Each of a drone's four legs runs from a skid up to the belly and leans 20° from the vertical, its foot outward. Measure along the leg from the skid's axis.

The lower socket's stop is at 10 mm; its bore is 16.2 mm, 20 mm deep, with a 3.3 mm hole on the inboard side at 21 mm. The upper socket, of the same bore, runs from 393.1 mm to its stop at 427.1 mm and has a 4.5 mm hole fore and aft at 405.1 mm. A battery-tray bracket surrounds the leg at 299 mm, with a like hole. A clamp ring of 16.1 mm bore grips it at 104 mm. A hard landing puts 184 N upward on the skid under each leg. The legs get wet with spray. 320 are made a year.

Landing decides the wall. If the tray and the rail gave no help, the leg would be a cantilever from the upper socket's mouth, with a horizontal lever of 393 x sin 20° = 134 mm. That gives 184 N x 134 mm = 24.7 N m.

A 16 x 1.5 mm tube in 6061-T6 has a section modulus of 227 mm³, so it sees 109 MPa, under half of its yield of about 240 MPa.

The tube is sawn to 417.1 mm, the distance between the two stops. The 4.5 mm bolt holes at tray and belly go through fore and aft. Landing bends the leg sideways, so these holes lie near the line where bending stress is zero. The rivet hole at the foot goes through one wall only, where the moment is small. A jig sets all the holes, and the leg is then anodised.

The model, in CadQuery:

```python
"""Leg. Its lower end lies on z = 0, which is 10 mm up the leg from the skid's axis; -x is inboard."""

from math import cos, radians
import cadquery as cq

CLEAR = {3: 3.4, 4: 4.5, 5: 5.5}
RIVET_HOLE = 3.3
ARM_Z = 460
PLATE_T = 2
BOX_H = 38
FLOOR_Z = ARM_Z - BOX_H / 2
BELLY_Z = FLOOR_Z - PLATE_T
GEAR_D, GEAR_WALL = 16, 1.5
PAD_D = 64
SKID_Z = PAD_D / 2
LEG_LEAN = 20
LEAN_COS = cos(radians(LEG_LEAN))
TEE_SEAT = 10
TEE_PIN_Z = 21
LEG_TOP = (BELLY_Z - SKID_Z) / LEAN_COS
LEG_SEAT = 6
LEG_BOLT = 28
LEG_L = LEG_TOP - LEG_SEAT - TEE_SEAT
TRAY_Z = 318
BRACKET_T = 10
BRACKET_Z = TRAY_Z - BRACKET_T / 2
BRACKET_UP = (BRACKET_Z - SKID_Z) / LEAN_COS

tube = cq.Workplane("XY").circle(GEAR_D / 2).circle(GEAR_D / 2 - GEAR_WALL).extrude(LEG_L)

# The rivet goes through the inboard wall only
rivet_hole = (
    cq.Workplane("YZ")
    .center(0, TEE_PIN_Z - TEE_SEAT)
    .circle(RIVET_HOLE / 2)
    .extrude(-GEAR_D)
)

# The bracket and top bolts go through both walls
bolt_holes = (
    cq.Workplane("XZ")
    .pushPoints([(0, z - TEE_SEAT) for z in (BRACKET_UP, LEG_TOP - LEG_BOLT)])
    .circle(CLEAR[4] / 2)
    .extrude(GEAR_D, both=True)
)

result = tube.cut(rivet_hole).cut(bolt_holes)
```
